On top of a 42 mm motor, a cable is soldered to a small upright board. Cover the joint and keep a tug on the cable away from the solder.

Measure up from the motor's top face and forward from its back face. The board is 9 mm wide, stands 5.6 mm high and lies between 5.1 and 6.1 mm. It comes out of a window 12 mm wide that runs from 4 to 8.5 mm. Two M2 threads lie at 6 mm, 8.6 mm either side of the centre.

The cable is round, 6.5 mm thick with a soft jacket and four 1.3 mm cores. It lies on the motor and leaves forward. It is already soldered when your part goes on.

Nothing may stand out behind the motor or more than 14 mm above it. No gap may pass a 1 mm wire. Indoor use, 2,000 a year.

The cable is soldered first, so the hood must drop over it from above. It is therefore open underneath, and the motor forms its floor. That also suits moulding: one core shapes the inside and the cable's mouth. I use PA6 with 30 % glass, stiff enough to keep its grip on the jacket.

The body is 24 mm wide, 11 mm long and 8.5 mm high, with walls of about 1.3 mm, down to about 0.85 mm behind the screw seats. The inner room is 10.4 mm wide and 7.2 mm high, which clears the board by about 0.6 mm a side and 1.6 mm on top.

The mouth narrows from the cable's 6.5 mm to a throat 5.5 mm wide and 5.7 mm high. Screwing the hood down squeezes the jacket there against the motor, which takes the tug and closes the gap. A collar 1.5 mm long supports the mouth. The grip is still to be tested.

Two sunk seats, 1.8 mm above the motor, hold the M2 screws. Upright faces have 1 degree of draft, the collar's front 3.

The model, in CadQuery:

```python
"""Cable hood. It stands on z = 0, the motor's top face, the cable's mouth toward -y. y = 0 lies 8.2 mm forward of the motor's back face."""

import math
import cadquery as cq

EDGE = 0.3  # edge break
M2 = 2
CLEAR = {2: 2.4, 3: 3.4}
HOOD_W, HOOD_L, HOOD_H = 24, 11, 8.5
HOOD_LEDGE_H, HOOD_SLOPE_W, HOOD_TOP_W = 4.3, 20, 12
HOOD_DRAFT = 1
HOOD_EDGE_R = 0.4
SHUT_OFF = 3  # lean of the faces on which the halves of a mould meet
HOOD_COLLAR_D, HOOD_COLLAR_L = 11, 1.5
HOOD_SCREW_X, HOOD_SCREW_Y, HOOD_SEAT_D, HOOD_SEAT_H = 8.6, 2.2, 4.8, 1.8
HOOD_WALL, HOOD_ROOM_W, HOOD_ROOM_R = 1.3, 10.4, 0.4
CABLE_D = 6.5
THROAT_W, THROAT_H = 5.5, 5.7  # the mouth narrows to an edge that bites the jacket against the motor
CABLE_UP = CABLE_D / 2  # the cable lies on the motor


def hood_profile(wall=0.0):
    """The hood seen from the front; with wall, the room inside it."""
    lean = HOOD_LEDGE_H * math.tan(math.radians(HOOD_DRAFT))
    side = [
        (HOOD_W / 2 - wall, 0),
        (HOOD_W / 2 - wall - lean, HOOD_LEDGE_H - wall),
        (HOOD_SLOPE_W / 2 - wall / 2, HOOD_LEDGE_H - wall),
        (HOOD_TOP_W / 2 - wall / 2, HOOD_H - wall),
    ]
    return cq.Workplane("XZ").polyline(side + [(-x, z) for x, z in side[::-1]]).close()


def arch(width, centre_h, y=0):
    """A round top on straight legs, which open a little toward the foot."""
    flare = centre_h * math.tan(math.radians(HOOD_DRAFT))
    return (
        cq.Workplane("XZ", origin=(0, y, 0))
        .moveTo(width / 2, centre_h)
        .threePointArc((0, centre_h + width / 2), (-width / 2, centre_h))
        .lineTo(-width / 2 - flare, 0)
        .lineTo(width / 2 + flare, 0)
        .close()
    )


def drafted_block(width, front, back, height, draft=HOOD_DRAFT):
    return (
        cq.Workplane("XY")
        .moveTo(0, (front + back) / 2)
        .rect(width, back - front)
        .extrude(height, taper=draft)
    )


def hood_room():
    """All that is open toward the motor: the rooms for the board and the cores, and the cable's mouth."""
    inner = HOOD_L / 2 - HOOD_WALL
    board_room = (
        drafted_block(HOOD_ROOM_W, HOOD_WALL - inner, inner, HOOD_H - HOOD_WALL)
        .edges("not <Z")
        .fillet(HOOD_ROOM_R)
    )
    room = (
        hood_profile(HOOD_WALL)
        .extrude(HOOD_L, both=True)
        .intersect(drafted_block(2 * HOOD_W, -inner, HOOD_SCREW_Y - HOOD_SEAT_D / 2 - HOOD_WALL, HOOD_H))
        .edges("not <Z")
        .fillet(HOOD_ROOM_R)
    )
    throat = arch(THROAT_W, THROAT_H - THROAT_W / 2, -inner)
    mouth = arch(CABLE_D, CABLE_UP, -HOOD_L / 2 - HOOD_COLLAR_L)
    funnel = cq.Solid.makeLoft([mouth.val(), throat.val()], True)
    return (
        room.union(board_room)
        .union(cq.Workplane(obj=funnel))
        .union(throat.extrude(-HOOD_WALL))
    )


collar = (
    arch(HOOD_COLLAR_D, HOOD_H - HOOD_COLLAR_D / 2 - 0.1)
    .extrude(HOOD_L, both=True)
    .intersect(drafted_block(2 * HOOD_W, -HOOD_L / 2 - HOOD_COLLAR_L, 0, HOOD_H, SHUT_OFF))
    .faces("<Y")
    .edges("not <Z")
    .fillet(EDGE)
)

screws = [(side * HOOD_SCREW_X, HOOD_SCREW_Y) for side in (-1, 1)]
seat = cq.Solid.makeCone(HOOD_SEAT_D / 2 - 0.1, HOOD_SEAT_D / 2, HOOD_H - HOOD_SEAT_H)
seats = (
    cq.Workplane("XY", origin=(0, 0, HOOD_SEAT_H))
    .pushPoints(screws)
    .eachpoint(lambda loc: seat.moved(loc), useLocalCoordinates=False)
)
holes = cq.Workplane("XY").pushPoints(screws).circle(CLEAR[M2] / 2).extrude(HOOD_H)

hood = (
    hood_profile()
    .extrude(HOOD_L, both=True)
    .intersect(drafted_block(2 * HOOD_W, -HOOD_L / 2, HOOD_L / 2, HOOD_H))
    .edges("not <Z")
    .fillet(HOOD_EDGE_R)
    .union(collar)
    .cut(hood_room())
    .cut(seats)
    .cut(holes)
)

result = hood
```
